The top lid of a pool robot covers a lit debris basket and lets the pump's jet out. Coordinates in mm: x from centre, y back from the middle, z above the floor.

- The owner sees the basket without opening.
- Hull seam: z 245 at y −115, 257 at −70, 262 from y 50 back; 224 in front within x ±97. Gap 0.8. Behind y 156 the hull's edge drops to z 258.8, which leaves 4 under the lid's rear edge for its swing.
- Hinge line y 165, z 263.5. The hull's lugs there, a pair at each of x ±78, are 19.6 wide over the pair and reach z 267; ahead of the line they run on under the roof to y 143, where they reach z 269.3. Two arms take 2.9 mm screws at x ±78, y 112 and 134, seated at z 263.
- A latch 92 wide turns on 3 mm pins at y −143.5, z 234.5. Its 7 mm spring bears at y −129.5, z 221.
- An inner panel screws on at x ±92, y −50 and 78, z 252.2.
- A latch cover screws on from below at x ±28, y −120, its bosses ending at z 250.8.
- The pump outlet, 82 across, reaches z 274 at y 82.
- Nothing above z 340. Sun, chlorine. 30,000 a year.

Seeing the basket asks for a clear plastic, and a lid that is handled daily asks for a tough one: tinted polycarbonate, injection moulded in a polished cavity. The grade must be UV-stabilised, since plain polycarbonate yellows and turns brittle in the sun. The wall is 3 mm.

A conical collar stands over the pump outlet. Its bore is about 84 mm wide at the roof's underside, and it narrows upward. At the front its edge is no farther out than that of the 82 mm outlet, so the lid clears the outlet by height: the bore's lower edge lies at z 276 at the rear and 282 in front, at least 2 mm above the outlet's top. The mouth slants down to the rear and tops out at z 302.

Hinge arms and inner panel meet bosses grown down from the skin, with pilot holes for 2.9 mm screws. The latch cover's bosses stand in two wells, and its screws pass through their floors from below. The front has a window for the latch, between two lugs whose pin holes are drilled across after moulding. A web behind the window has a shallow round pocket that keeps the spring in place. The pocket faces forward, across the mould's draw, so a small slide from the front must form it.

Two notches in the rear edge make room for the hinges, each with a way in from the side for its pin. Two fins run back from the collar.

The part in build123d (millimetres):

```python
"""Lid."""

import math
from functools import cache
from build123d import *

X, Y, Z = Vector(1, 0, 0), Vector(0, 1, 0), Vector(0, 0, 1)
SIDES = (1, -1)  # left, right
DRAFT = 0.012  # 0.7 degrees, as a slope
HULL_WALL = 3
SMALL_BOSS, SMALL_PILOT, SMALL_CLEAR = 6.4, 2.3, 3.4
SEAM_GAP = 0.8
SEAM = ((-115, 245), (-95, 252.5), (-70, 257), (-20, 260.5), (50, 262), (120, 262), (190, 262))
NOTCH_Z, NOTCH_HALF, ARM_IN = 224, 97, 108
LID_RAILS = (
    ((0, -160, 205), (100, -154, 205), (157, -126, 205), (159, -88, 205), (159, -30, 205), (154, 40, 205), (144.5, 106, 205), (133.5, 154.5, 205), (126, 168, 205), (111, 173, 205)),
    ((0, -153, 236), (100, -147, 236), (149, -118, 246), (149, -82, 256), (148.5, -28, 261), (145.5, 40, 263), (137.5, 106, 263), (126.5, 152, 263), (120, 164.5, 263), (107, 169, 263)),
    ((0, -125, 305), (85, -112, 305), (112, -88, 305), (119, -62, 305), (121, -22, 305), (119, 40, 305), (113, 100, 305), (106, 138, 305), (101, 148, 305), (90, 152, 305)))
CROWN = ((-180, 200, 198, 203, 180, 107), (-140, 244, 239, 245, 226, 112), (-100, 268, 260.5, 265.5, 251, 116), (-60, 279.5, 270, 274.5, 262, 119), (-20, 284.5, 274, 278, 265.5, 120),
         (20, 286, 275.5, 279, 266, 118.5), (60, 285, 275.5, 278.5, 265, 115.5), (100, 282, 274.5, 276.5, 263.5, 111), (140, 277.5, 272.5, 274, 261.5, 106), (180, 271.5, 270, 271, 259, 100))
OUTLET_FINS = (34, 155)  # behind the outlet: x, and y of their ends
HINGE_X = 78
HINGE_Y = 165
HINGE_Z = 263.5
HINGE_SILL = 258.8
HUB_HALF = 5.6
EYE_R = 3.5
LUG_T = 4
ARM_SCREWS = (-31, -53)
ARM_SEAT = -0.5
LATCH_Y = -143.5
LATCH_Z = 234.5
LATCH_HALF = 46
SPRING_Z = 221
SPRING_TO = -129.5
SPRING_OD = 7
PIN = 3
PANEL_Z = 250.2
PANEL_SCREWS = [(s * 92, y) for s in SIDES for y in (-50, 78)]
LATCH_COVER_SCREWS, LATCH_COVER_SEAT = [(s * 28, -120) for s in SIDES], 250.8
PUMP_Y = 82
GUIDE_TOP = 274


def polygon(points, at=Plane.XY):
    """A face through (u, v) or (u, v, corner radius)."""
    spots, edges = [Vector(p[0], p[1]) for p in points], []
    corners = []
    for k, p in enumerate(spots):
        r = points[k][2] if len(points[k]) > 2 else 0
        a, b = (spots[k - 1] - p).normalized(), (spots[(k + 1) % len(spots)] - p).normalized()
        half = math.radians(a.get_angle(b)) / 2
        corners.append((p + a * (r / math.tan(half)), p + (a + b).normalized() * (r / math.sin(half) - r), p + b * (r / math.tan(half))) if r else (p,))
    for corner, following in zip(corners, corners[1:] + corners[:1]):
        if len(corner) == 3:
            edges.append(Edge.make_three_point_arc(*corner))
        edges.append(Edge.make_line(corner[-1], following[0]))
    return at * Face(Wire(edges))


def inset(points, by):
    """The same outline, moved inward all round."""
    spots, out = [Vector(p[0], p[1]) for p in points], []
    hand = math.copysign(1, sum(a.cross(b).Z for a, b in zip(spots, spots[1:] + spots[:1])))
    for k, p in enumerate(spots):
        a, b = (p - spots[k - 1]).normalized(), (spots[(k + 1) % len(spots)] - p).normalized()
        q = p + (Z.cross(a) + Z.cross(b)) * (hand * by / (1 + a.dot(b)))
        r = points[k][2] if len(points[k]) > 2 else 0
        out.append((q.X, q.Y, max(r - by * math.copysign(1, hand * a.cross(b).Z), 0.4) if r else 0))
    return out


def both(half):
    """A whole outline from its half at +u."""
    return [*half, *[(-p[0], *p[1:]) for p in reversed(half)]]


def oblong(w, h, r=0, u=0, v=0):
    return [(u + a * w / 2, v + b * h / 2, r) for a, b in ((-1, -1), (1, -1), (1, 1), (-1, 1))]


def level(axis, at):
    """The sketch plane square to an axis: (x, y) across z, (y, z) across x, (x, z) across y."""
    return {"z": Plane.XY.offset(at), "x": Plane.YZ.offset(at), "y": Plane.XZ.offset(-at)}[axis]


def sketch(points, axis, at, inward=0):
    return polygon(inset(points, inward), level(axis, at))


def drafted(points, axis, start, end, inward, slope):
    """Both ends of a drafted body: its outline starts `inward` inside itself and closes in by `slope`."""
    return [sketch(points, axis, start, inward), sketch(points, axis, end, inward + slope * abs(end - start))]


def prism(points, axis, start, end, inward=0, slope=0):
    if slope:
        return Solid.make_loft([face.outer_wire() for face in drafted(points, axis, start, end, inward, slope)], ruled=True)
    return Solid.extrude(sketch(points, axis, start, inward), {"x": X, "y": Y, "z": Z}[axis] * (end - start))


def brick(x0, x1, y0, y1, z0, z1):
    return Solid.make_box(abs(x1 - x0), abs(y1 - y0), abs(z1 - z0), Plane((min(x0, x1), min(y0, y1), min(z0, z1))))


def rod(at, way, long, d, slope=0):
    """A round of diameter d at its start, which closes in by `slope`."""
    plane = Plane(Vector(at), z_dir=way)
    return Solid.make_cone(d / 2, d / 2 - slope * long, long, plane) if slope else Solid.make_cylinder(d / 2, long, plane)


def half_section(profile):
    """A sketch through (r, z) or (r, z, corner radius), to be revolved about z."""
    return polygon(profile, Plane.XZ)


def turned(profile):
    return Solid.revolve(half_section(profile), 360, Axis.Z)


def one(shape):
    return max(Compound(shape).solids() if isinstance(shape, list) else shape.solids(), key=lambda s: s.volume)


def banded(bands):
    """A solid from bands of closed rails: smooth within a band, creased between bands."""
    faces = [f for band in bands for f in Shell.make_loft(band, ruled=len(band) == 2).faces()]
    return Solid(Shell([*faces, Face(bands[0][0]), Face(bands[-1][-1])])).fix()


def rail(points, inward, lean=1, wide=False):
    """A closed rail of the lid, `inward` inside the skin; `wide` carries the front wall on past the sides."""
    d = inward * 1.08
    moves = [(0, lean), (0, lean), (-1, lean), *[(-1, 0)] * 4, (-1, -0.25), (-0.7, -0.7), (-0.1, -1)]
    left = [Vector(x + a * d, y + b * d, z) for (x, y, z), (a, b) in zip(points, moves)]
    right = [Vector(-p.X, p.Y, p.Z) for p in left]
    front = Edge.make_spline([right[2], right[1], *left[:3]], parameters=[-8, -5, 0, 5, 8])
    if wide:
        far = [left[2], left[2] + (front % 1) * 25, Vector(200, 0, left[2].Z), Vector(-200, 0, left[2].Z), right[2] - (front % 0) * 25, right[2]]
        return Wire([front, *[Edge.make_line(a, b) for a, b in zip(far, far[1:])]])
    sides = []
    for half, s in ((left, 1), (right, -1)):
        side = Edge.make_spline(half[2:8], parameters=[0, 1, 2, 3, 4, 4.8])
        reach = (half[9] - half[7]).length * 0.55
        sides.append([side, Edge.make_spline(half[7:], [(side % 1) * reach, X * (-s * reach)], parameters=[0, 0.9, 2], scale=False)])
    return Wire([front, *sides[0], Edge.make_line(left[9], right[9]), *[e.reversed() for e in sides[1][::-1]]])


def between(lower, upper, full):
    """The rail half way up a band; along the side it stands out, by `full` where the band is tallest."""
    return [((a[0] + b[0]) / 2 + (2 < k < 8) * full * (b[2] - a[2]) / 70, (a[1] + b[1]) / 2, (a[2] + b[2]) / 2) for k, (a, b) in enumerate(zip(lower, upper))]


def over_seam(lift):
    """All that lies over the seam between hull and lid."""
    line = [Vector(-200, y, z + lift) for y, z in SEAM]
    corners = [line[-1], Vector(-200, SEAM[-1][0], 330), Vector(-200, -220, 330), Vector(-200, -220, line[0].Z), line[0]]
    side = Face(Wire([Edge.make_spline(line), *[Edge.make_line(a, b) for a, b in zip(corners, corners[1:])]]))
    notch = prism(both([(NOTCH_HALF, NOTCH_Z), (ARM_IN + 1, SEAM[0][1] + 4)]), "y", -215, -119, lift)
    return one(Solid.extrude(side, X * 400) + notch)


@cache
def crown(inward):
    wires = []
    for y, middle, valley, ridge, side, x in CROWN:
        d = inward * (1.35 if y < -110 else 1.06)
        left = [Vector(x - 13, y, valley - d), Vector(x, y, ridge - d), Vector(168, y, side - d - 2), Vector(168, y, 150)]
        line = left + [Vector(-p.X, y, p.Z) for p in left[::-1]]
        wires.append(Wire([Edge.make_spline([line[-1], Vector(0, y, middle - d), line[0]]), *[Edge.make_line(a, b) for a, b in zip(line, line[1:])]]))
    return Solid.make_loft(wires)


@cache
def lid_skin(inward):
    r = [rail(p, inward) for p in LID_RAILS]
    skirt, band = (rail(between(*LID_RAILS[k:k + 2], 0.5), inward) for k in (0, 1))
    return one(one(banded([[r[0], skirt, r[1]], [r[1], band, r[2]]]) & brick(-200, 200, -200, 200, 208, 295)) & crown(inward))


def outlet(inward):
    """The collar over the pump: a cone whose mouth leans back."""
    collar = turned([(0, GUIDE_TOP + 1.5), (46 - inward, GUIDE_TOP + 1.5), (33 - inward, 312), (0, 312)])
    return Pos(0, PUMP_Y) * one(collar & prism([(-60, 260), (60, 260), (60, 279), (-28, 302), (-60, 302)], "x", -60, 60))


def outlet_fins():
    """Two fins run out from the collar to the rear, with a low bead between their ends."""
    side = prism([(PUMP_Y + 14, 270), (PUMP_Y + 14, 288.5), (OUTLET_FINS[1], 273.5), (OUTLET_FINS[1], 270)], "x", -50, 50)
    fins = [one(prism(oblong(2.8, 80, 0, s * OUTLET_FINS[0], PUMP_Y + 45), "z", 269, 290, 0, 0.02) & side) for s in SIDES]
    return [*fins, one(prism(oblong(2 * OUTLET_FINS[0], 4, 0, 0, OUTLET_FINS[1] - 16), "z", 270, 285, 0, 0.03) & crown(-1))]


def hinge_notches(more=0):
    """Room in the rear edge for each hinge, and a way in from the side for its pin."""
    half = HUB_HALF + LUG_T + 0.6
    notches = [prism(oblong(2 * half, 24, 0, s * HINGE_X, HINGE_Y + 2), "z", HINGE_SILL - 4, HINGE_Z + EYE_R + 0.5 + more, -0.6 - more, 0.054) for s in SIDES]
    way = [(HINGE_Y + u, HINGE_Z + v, r) for u, v, r in ((-1.9 - more, -4, 0), (1.9 + more, -4, 0), (1.7 + more, 1.7 + more, 1.5), (-1.7 - more, 1.7 + more, 1.5))]
    return notches + [prism(way, "x", s * HINGE_X, s * 125) for s in SIDES]


def latch_lugs():
    latch = [(LATCH_Y - 5, LATCH_Z - 4, 3), (LATCH_Y + 5, LATCH_Z - 4, 3), (LATCH_Y + 16, 262), (LATCH_Y - 6, 262)]
    return [prism(latch, "x", s * (LATCH_HALF + 0.4), s * (LATCH_HALF + 3.4)) for s in SIDES]


def arm_screws():
    return [(s * HINGE_X, HINGE_Y + u, HINGE_Z + ARM_SEAT) for s in SIDES for u in ARM_SCREWS]


@cache
def make_lid():
    with BuildPart() as lid:
        add(lid_skin(0) & over_seam(SEAM_GAP))
        add([outlet(0), *outlet_fins()])
        inside = [*latch_lugs(), *[rod(at, Z, 20, SMALL_BOSS + 0.4, -DRAFT) for at in arm_screws()], *[rod((x, y, PANEL_Z + 2), Z, 35, SMALL_BOSS - 0.4, -DRAFT) for x, y in PANEL_SCREWS]]
        inside += [rod((x, y, LATCH_COVER_SEAT - 2), Z, 25, 12, -DRAFT) for x, y in LATCH_COVER_SCREWS]
        inside.append(prism(oblong(16, 2.2, 0, 0, SPRING_TO + 0.3), "z", SPRING_Z - 6, 262, 0, -0.009))  # seat of the spring
        add(lid_skin(HULL_WALL) + brick(-100, 100, -100, 100, 190, 220), mode=Mode.SUBTRACT)
        add(Pos(0, PUMP_Y) * turned([(0, 270), (43.5, 270), (43.5 - 0.2, GUIDE_TOP + 1.5), (30.3, 312), (0, 312)]), mode=Mode.SUBTRACT)
        add(brick(-LATCH_HALF - 0.5, LATCH_HALF + 0.5, -170, SPRING_TO - 2.5, 200, 270), mode=Mode.SUBTRACT)  # window for the latch
        add([one(part & lid_skin(1.2)) for part in inside])
        add(brick(-6, 6, 166.5, 169.1, SEAM[-1][1] + SEAM_GAP, 264.8))  # land for the gate
        add(hinge_notches(), mode=Mode.SUBTRACT)
        holes = [rod((x, y, PANEL_Z + 2), Z, 17, SMALL_PILOT + 0.1, 0.009) for x, y in PANEL_SCREWS] + [rod(at, Z, 8.5, SMALL_PILOT + 0.2, 0.009) for at in arm_screws()]
        holes += [h for x, y in LATCH_COVER_SCREWS for h in (rod((x, y, LATCH_COVER_SEAT), Z, 25, 7.4, -DRAFT), rod((x, y, 245), Z, 12, SMALL_CLEAR))]
        holes += [rod((s * LATCH_HALF, LATCH_Y, LATCH_Z), X * s, 4, PIN + 0.3) for s in SIDES]
        add([*holes, rod((0, SPRING_TO, SPRING_Z), -Y, 3, SPRING_OD + 0.5)], mode=Mode.SUBTRACT)
    return lid.part


result = make_lid()
```
